- Palm side of a thin half-finger glove for a healthy left hand. The hand squeezes a flat switch in its palm to lead an exercise.
- Datum: middle of the finished glove's cuff edge, which is the free edge of its binding; Y to the fingers, X positive away from the thumb.
- The binding takes up Y 0 to Y 5.5, and this part starts where it ends. The back half of the glove meets this part along both sides, at half of a 13 mm total depth.
- Three gussets line the gaps between the fingers, at X 0 and ±26.5. Each gap is 9 mm wide, and its round end is centred at Y 110.
- A thumb sleeve, 21 mm outside and 1 mm thick, is stitched on at (-26.5, 44). It leans 55° from the palm's normal, toward the fingers, and is swung 21° inward across the palm.
- The switch pocket, 72 mm wide, is centred at X -2 and sewn on from Y 74 to Y 103.
- Load: hand squeeze on the switch; the cloth only locates it.
- 20,000 a year.

The palm has to feel the switch, so the cloth is thin: 1.5 mm, die-cut in one piece. Its flat face is 72 mm wide at the binding and each side leans out by 2.5°, so it widens toward the knuckles as a hand does.

Both side edges turn back through 90° at 5 mm inside radius. With the cloth they reach 6.5 mm deep, half of the 13 mm, which puts the side seams at the edge of the hand and away from the gripping face.

Three slots, 9 mm wide with round ends, separate the fingers; a round end has no corner from which a tear can start. The finger openings end at Y 126 to 130, which leaves the fingertips bare.

A round sleeve that leans 55° meets the palm in an ellipse. The thumb hole is therefore 17 mm wide and 17 / cos 55° = 29.6 mm long, turned by 21°. It is smaller than the sleeve all round and leaves cloth under the sleeve's edge for the stitching.

The part in CadQuery (millimetres):

```python
"""Left mirror palm."""

import math
import cadquery as cq

THIN = 1.5
MITT_LOW, MITT_TOP, MITT_PEAK, MITT_HALF, MITT_LEAN, MITT_R = 5.5, 126, 130, 36, 2.5, 5
SLOT_PITCH, SLOT_W, SLOT_Y = 26.5, 9, 110
SLEEVE_AT = (26.5, 44)
SLEEVE_D = 21
SLEEVE_TILT = 55
SLEEVE_SWING = 21
SLEEVE_T = 1


def sin(degrees):
    return math.sin(math.radians(degrees))


def cos(degrees):
    return math.cos(math.radians(degrees))


def reach(x, y):
    """How far along the leaning fold line a station x out from it meets the height y."""
    return (y - MITT_LOW + x * sin(MITT_LEAN)) / cos(MITT_LEAN)


def folded():
    """The right wing: a quarter fold toward -Z, trimmed square to its faces."""
    place = cq.Plane(
        origin=(MITT_HALF, MITT_LOW, 0),
        xDir=(cos(MITT_LEAN), -sin(MITT_LEAN), 0),
        normal=(0, 0, 1),
    )
    r = MITT_R + THIN / 2
    cuts = []
    for a in range(0, 91, 15):
        y0, y1 = (reach(r * sin(a), y) for y in (MITT_LOW, MITT_TOP))
        outer, inner = MITT_R + THIN, MITT_R
        corners = [
            place.toWorldCoords((k * sin(a), y, k * cos(a) - outer))
            for k, y in ((outer, y0), (outer, y1), (inner, y1), (inner, y0))
        ]
        cuts.append(cq.Wire.makePolygon(corners, close=True))
    return cq.Workplane(obj=cq.Solid.makeLoft(cuts))


def mitt_flat():
    shoulder = SLOT_PITCH + SLOT_W / 2
    top_half = MITT_HALF + reach(0, MITT_TOP) * sin(MITT_LEAN)
    flat = (
        cq.Workplane("XY")
        .polyline([
            (MITT_HALF, MITT_LOW),
            (top_half, MITT_TOP),
            (shoulder, MITT_PEAK),
            (-shoulder, MITT_PEAK),
            (-top_half, MITT_TOP),
            (-MITT_HALF, MITT_LOW),
        ])
        .close()
        .extrude(-THIN)
    )
    slots = (
        cq.Workplane("XY")
        .pushPoints([(k * SLOT_PITCH, MITT_PEAK) for k in (-1, 0, 1)])
        .slot2D(2 * (MITT_PEAK - SLOT_Y) + SLOT_W, SLOT_W, 90)
        .extrude(-THIN)
    )
    r = SLEEVE_D / 2 - 2 * SLEEVE_T
    thumb = (
        cq.Workplane("XY")
        .center(-SLEEVE_AT[0], SLEEVE_AT[1])
        .ellipse(r, r / cos(SLEEVE_TILT), rotation_angle=-SLEEVE_SWING)
        .extrude(-THIN)
    )
    return flat.cut(slots).cut(thumb)


wing = folded()

result = mitt_flat().union(wing).union(wing.mirror("YZ"))
```
